This is the frame of a desk ring light, 260 mm outside. Sizes run from the ring's centre and its front rim. Three 120° circuit boards, 16 mm wide on a 116.5 mm radius, lie 1 mm behind the rim, one centred at the bottom. Each has screws 30° either side of its middle; together they give off 9 W. An opal cover 27 mm wide latches with eight 8 mm tabs, 6 mm behind the rim, at 22.5° and every 45° on. Two 1/4-20 studs enter 8 mm behind the rim: the stand's from below, on a seat 136.3 mm down, and a phone arm's from above, on a seat 95.2 mm down, with 0.3 N m. ISO 518 shoes (18.6 to 18.75 mm) are needed at the top and at the arm's seat. A 3 mm cord in a 5 mm sleeve leaves 8.5° left of the bottom. 200,000 a year.

Everything hangs on this piece, so it is one ABS moulding: a trough 16 mm deep with walls about 2 mm thick. Lips 4 mm high on both rims place the cover, and pockets in the outer wall open into windows for its tabs. Six posts take the board screws, and ribs support the boards between them.

The two studs share one line. A 14 mm sleeve crosses the trough between their seats with a single 9 mm bore for two heat-set brass inserts, so one slide forms it and the arm's load passes straight to the stand. The sleeve is flattened to leave 1 mm under the bottom board for solder joints.

The shoe slots run along the draw. They are 18.6 mm wide at mid-depth, where the mould parts, and open to 18.75 mm at both ends, so draft stays within the standard. The cord's notch is open to the front, so the sleeve can be laid in.

The model, in FreeCAD:

```python
"""Ring housing. The front is +z, the top +y."""

import FreeCAD as App
import Part
from FreeCAD import Vector
from math import radians, sin, sqrt, tan

WALL, DRAFT, RIB_DRAFT = 2, 1, 0.6
INSERT_D = 9
PILOT = 1.7
RING_D, OPENING_D = 260, 206
RING_R, BAND = (RING_D + OPENING_D) / 4, (RING_D - OPENING_D) / 4  # the band's middle and half its width
TROUGH, TROUGH_CORNER, TROUGH_LEAN = 16, 8, 5
OPAL = 1.2
LIP_H, LIP_T, LIP_GAP = 4, 1, 0.25  # lips on both rims place the diffuser
TABS = 8
TAB_W = 8
TAB_L = 6
TAB_FACE, CATCH_GAP = 11.75, 0.2  # from the band's middle; the play of a latched barb
ROOM = BAND - OPAL - LIP_GAP - LIP_T  # half the trough's width inside
SHOE_W, SHOE_MOUTH, SHOE_SLOT, SHOE_LIP = 18.6, 12.7, 2, 1.8  # width, mouth and slot of an ISO 518 accessory shoe
SHOE_LAND, SHOE_RELIEF, SHOE_DRAFT = 12.4, 1.2, 0.52  # the bridge's floor is sunk on both sides of a land
SHOE_FLOOR, BRIDGE_FLOOR, BOSS_FACE = 130.2, 95.2, 136.3  # from the ring's centre
BOSS_W, BOSS_ROOT, BOSS_FLANK = 24, 32, 12
SLEEVE_D, FOOT_RIBS = 14, (-13, -6, 6, 13)  # a sleeve and ribs, so many degrees from the bottom, tie the boss to the bridge
ARC_W = 16
ARC_Z = -1
ARCS, POST_ANGLE = (0, 120, 240), 30  # turned from the bottom of the ring
LEAD_ROOM = 1  # under the cord's solder joints
CORD_ANGLE = -8.5
NECK_D = 5
RIB_T = 1.2


def slope(angle):
    return tan(radians(angle))


def mirrored(*half, about=0):
    """A closed outline from its right half."""
    return [(about + x, y) for x, y in half] + [(about - x, y) for x, y in reversed(half) if x]


def about_z(shape, angle):
    return shape.rotated(Vector(0, 0, 0), Vector(0, 0, 1), angle)


def section(outline, corner=0):
    """A face at the ring's bottom from an outline of (radius, height), with its lower corners rounded."""
    points = [Vector(0, -r, z) for r, z in outline]
    low = min(p.z for p in points)
    bends = []
    for i, p in enumerate(points):
        if corner and p.z == low:
            back = (points[i - 1] - p).normalize()
            ahead = (points[(i + 1) % len(points)] - p).normalize()
            half = back.getAngle(ahead) / 2
            middle = p + (back + ahead).normalize() * (corner / sin(half) - corner)
            bends.append((p + back * (corner / tan(half)), middle, p + ahead * (corner / tan(half))))
        else:
            bends.append((p,))
    edges = []
    for i, bend in enumerate(bends):
        edges.append(Part.makeLine(bends[i - 1][-1], bend[0]))
        if len(bend) == 3:
            edges.append(Part.Arc(*bend).toShape())
    return Part.Face(Part.Wire(edges))


def turned(outline, corner=0, seam=0):
    """An outline of (radius, height), revolved about z. The seam is so many degrees from the ring's bottom."""
    return about_z(section(outline, corner), seam).revolve(Vector(0, 0, 0), Vector(0, 0, 1), 360)


def drafted(outline, height, draft):
    """A prism on a closed wire. It narrows by the draft and keeps its corners sharp."""
    end = outline.makeOffset2D(-abs(height) * slope(draft), join=2).Wires[0]
    return Part.makeLoft([outline, end.translated(Vector(0, 0, height))], True)


def polygon(points):
    corners = [Vector(x, y, 0) for x, y in points]
    return Part.makePolygon([*corners, corners[0]])


def along_y(outline, start, length):
    """A prism along y, from a section of (x, height)"""
    corners = [Vector(x, start, z) for x, z in outline]
    return Part.Face(Part.makePolygon([*corners, corners[0]])).extrude(Vector(0, length, 0))


def flank(start, end):
    """An arc that bulges to the left on the way from start to end."""
    half = (end - start) * 0.5
    left = Vector(-half.y, half.x, 0).normalize()
    middle = start + half + left * (BOSS_FLANK - sqrt(BOSS_FLANK ** 2 - half.Length ** 2))
    return Part.Arc(start, middle, end).toShape()


def shoe_slots(way):
    """Half of both shoes' slots. They are narrowest in the middle, where the mould parts, and so keep their tolerance at both ends."""
    slots = []
    for floor, relief in ((SHOE_FLOOR, 0), (-BRIDGE_FLOOR, SHOE_RELIEF)):
        lips = floor + SHOE_SLOT
        land = [(SHOE_LAND / 2, floor), (SHOE_LAND / 2 + relief / 2, floor - relief)] if relief else []
        outline = polygon(mirrored(*land, (SHOE_W / 2, floor - relief), (SHOE_W / 2, lips), (SHOE_MOUTH / 2, lips), (SHOE_MOUTH / 2, lips + SHOE_LIP + 1)))
        slots.append(drafted(outline, way * TROUGH / 2, -SHOE_DRAFT).translated(Vector(0, 0, -TROUGH / 2)))
    return slots


POSTS = [arc + side * POST_ANGLE for arc in ARCS for side in (-1, 1)]


def cord_notch():
    """The slot in the rim that takes the cord anchor."""
    y = -(RING_R + ROOM - 1)
    left, right = Vector(-NECK_D / 2, y, -NECK_D / 2), Vector(NECK_D / 2, y, -NECK_D / 2)
    arc = Part.Arc(left, Vector(0, y, -NECK_D), right).toShape()
    sides = Part.makePolygon([right, Vector(NECK_D / 2 + 0.15, y, LIP_H + 1), Vector(-NECK_D / 2 - 0.15, y, LIP_H + 1), left])
    notch = Part.Face(Part.Wire([arc, *sides.Edges])).extrude(Vector(0, -(BAND - ROOM + 1.2), 0))
    return about_z(notch, CORD_ANGLE)


def at_tabs(width, *outline):
    """A prism at each tab, from a section of (distance outside the tab's face, height)"""
    prism = along_y([(RING_R + TAB_FACE + s, z) for s, z in outline], -width / 2, width)
    return [about_z(prism, (180 + 360 * i) / TABS) for i in range(TABS)]


def tab_wall(z):
    return 0.15 + (z + TAB_L) * slope(DRAFT)


def tab_pockets():
    floor = -TAB_L - 2.4
    return at_tabs(TAB_W + 0.8, (-2, floor), (tab_wall(floor), floor), (tab_wall(0), 0), (1, 0), (1, LIP_H), (-2, LIP_H))


def ring_rib():
    outline = mirrored((ROOM + 0.5, ARC_Z), (ROOM, 1 - TROUGH), about=RING_R)
    wedge = along_y(mirrored((RIB_T / 2 - 0.1, ARC_Z), (RIB_T / 2 + 0.07, -TROUGH)), 0, -RING_D)
    face = section(outline, TROUGH_CORNER - 1).translated(Vector(-RIB_T, 0, 0))
    return face.extrude(Vector(2 * RIB_T, 0, 0)).common(wedge)


def ring_sleeve():
    """It crosses the trough under the lowest board, in line with both inserts, and is flat under the cord's solder joints"""
    r, rounding = SLEEVE_D / 2, TROUGH_CORNER - 1
    room = turned(mirrored((ARC_W / 2 - 2, ARC_Z - LEAD_ROOM), (ARC_W / 2, 0), (ROOM + 0.5, 0), (ROOM, 1 - TROUGH), about=RING_R), rounding, seam=180)
    right, left = Vector(r - 0.1, 0, -TROUGH / 2), Vector(0.1 - r, 0, -TROUGH / 2)
    arc = Part.Arc(right, Vector(0, 0, r - 0.1 - TROUGH / 2), left).toShape()
    foot = Part.makePolygon([left, Vector(-r, 0, -TROUGH), Vector(r, 0, -TROUGH), right])
    return Part.Face(Part.Wire([arc, *foot.Edges])).extrude(Vector(0, -RING_D, 0)).common(room)


def boss_core(reach=2):
    """The boss's flat face, and one bore through boss, sleeve and bridge for both inserts"""
    hole, face, deep = INSERT_D / 2, BOSS_W / 2 + 4, BOSS_FACE - BRIDGE_FLOOR + 1
    origin = Vector(0, -BOSS_FACE, -TROUGH / 2)
    bore = Part.makeCylinder(hole, deep, origin, Vector(0, 1, 0))
    return Part.makeCylinder(face, reach, origin, Vector(0, -1, 0)).fuse(bore)


top, deck, side = SHOE_FLOOR + SHOE_SLOT + SHOE_LIP, SHOE_SLOT + SHOE_LIP - BRIDGE_FLOOR, SHOE_W / 2 + WALL
rim, boss, sill = RING_D / 2 - WALL, SLEEVE_D / 2 + 0.5, -BRIDGE_FLOOR - SHOE_RELIEF - WALL
chord = sqrt((OPENING_D / 2 + WALL) ** 2 - deck ** 2)

# boss, top shoe and bridge
right_tip, left_tip = Vector(BOSS_W / 2, -BOSS_FACE - 0.2, 0), Vector(-BOSS_W / 2, -BOSS_FACE - 0.2, 0)
right_root, left_root = Vector(BOSS_ROOT / 2, 0.5 - rim, 0), Vector(-BOSS_ROOT / 2, 0.5 - rim, 0)
root = Part.makePolygon([right_root, Vector(BOSS_ROOT / 2, WALL - rim, 0), Vector(-BOSS_ROOT / 2, WALL - rim, 0), left_root])
boss_outline = Part.Wire([flank(right_tip, right_root), *root.Edges, flank(left_root, left_tip), Part.makeLine(left_tip, right_tip)])
shoe_outline = polygon(mirrored((side + 3, rim), (side, SHOE_FLOOR + 1), (side, top)))
bridge_outline = polygon(mirrored((boss, -RING_R), (boss, sill), (side, sill), (side, deck - WALL), (chord - 3, deck - WALL), (chord, deck)))
housing = drafted(boss_outline, -TROUGH, RIB_DRAFT)
housing = housing.fuse(drafted(shoe_outline, -TROUGH, RIB_DRAFT)).fuse(drafted(bridge_outline, -TROUGH, RIB_DRAFT))

# the bridge's face
bridge_face = polygon(
    mirrored((0, -BRIDGE_FLOOR - 1), (side - 1, -BRIDGE_FLOOR - 1), (side - 1, deck - 1), (chord - 3, deck - 1), (chord / 2, deck - 13), (0, deck - 15))
)
housing = housing.fuse(Part.Face(bridge_face).extrude(Vector(0, 0, -WALL)))

# coring of the boss
core_outline = polygon([(boss, WALL - BOSS_FACE), (BOSS_W / 2 - WALL, WALL - BOSS_FACE), (BOSS_W / 2 + 1, 2.5 - rim), (boss, 2.5 - rim)])
core = drafted(core_outline, -TROUGH, -RIB_DRAFT)
for half in (core, core.mirror(Vector(0, 0, 0), Vector(1, 0, 0))):
    housing = housing.cut(half.translated(Vector(0, 0, -WALL)))


def trough(half, depth, lean, corner):
    return turned(mirrored((half, 0), (half - depth * slope(lean), -depth), about=RING_R), corner)


housing = housing.fuse(trough(BAND, TROUGH, TROUGH_LEAN, TROUGH_CORNER))
housing = housing.cut(trough(ROOM, TROUGH - WALL, TROUGH_LEAN / 2, TROUGH_CORNER - WALL))
for way in (-1, 1):
    lip = [(RING_R + way * s, z) for s, z in ((ROOM, 0), (ROOM + LIP_T, 0), (ROOM + LIP_T - 0.1, LIP_H), (ROOM + 0.04, LIP_H))]
    housing = housing.fuse(turned(lip, seam=180 / TABS))

housing = housing.cut(tab_pockets())
ledge = CATCH_GAP - TAB_L  # a groove from the rear meets each pocket and opens its window
housing = housing.cut(at_tabs(TAB_W + 0.8, (tab_wall(-TROUGH), -TROUGH), (3, -TROUGH), (3, ledge), (tab_wall(ledge), ledge)))

rib = ring_rib()
for angle in (*POSTS, *FOOT_RIBS, *[arc + 60 for arc in ARCS]):  # under the boards
    housing = housing.fuse(about_z(rib, angle))
housing = housing.fuse(ring_sleeve())

post = Part.makeCone(2.5, 2.25, TROUGH - 1 + ARC_Z, Vector(RING_R, 0, 1 - TROUGH))
pilot = Part.makeCone(PILOT / 2 - 0.05, PILOT / 2 + 0.05, 10, Vector(RING_R, 0, ARC_Z - 10))
for angle in POSTS:  # screw posts
    housing = housing.fuse(about_z(post, angle - 90))
for angle in POSTS:
    housing = housing.cut(about_z(pilot, angle - 90))

housing = housing.cut(shoe_slots(1)).cut(shoe_slots(-1)).cut(boss_core()).cut(cord_notch())

result = housing.removeSplitter()
Part.show(result)
```
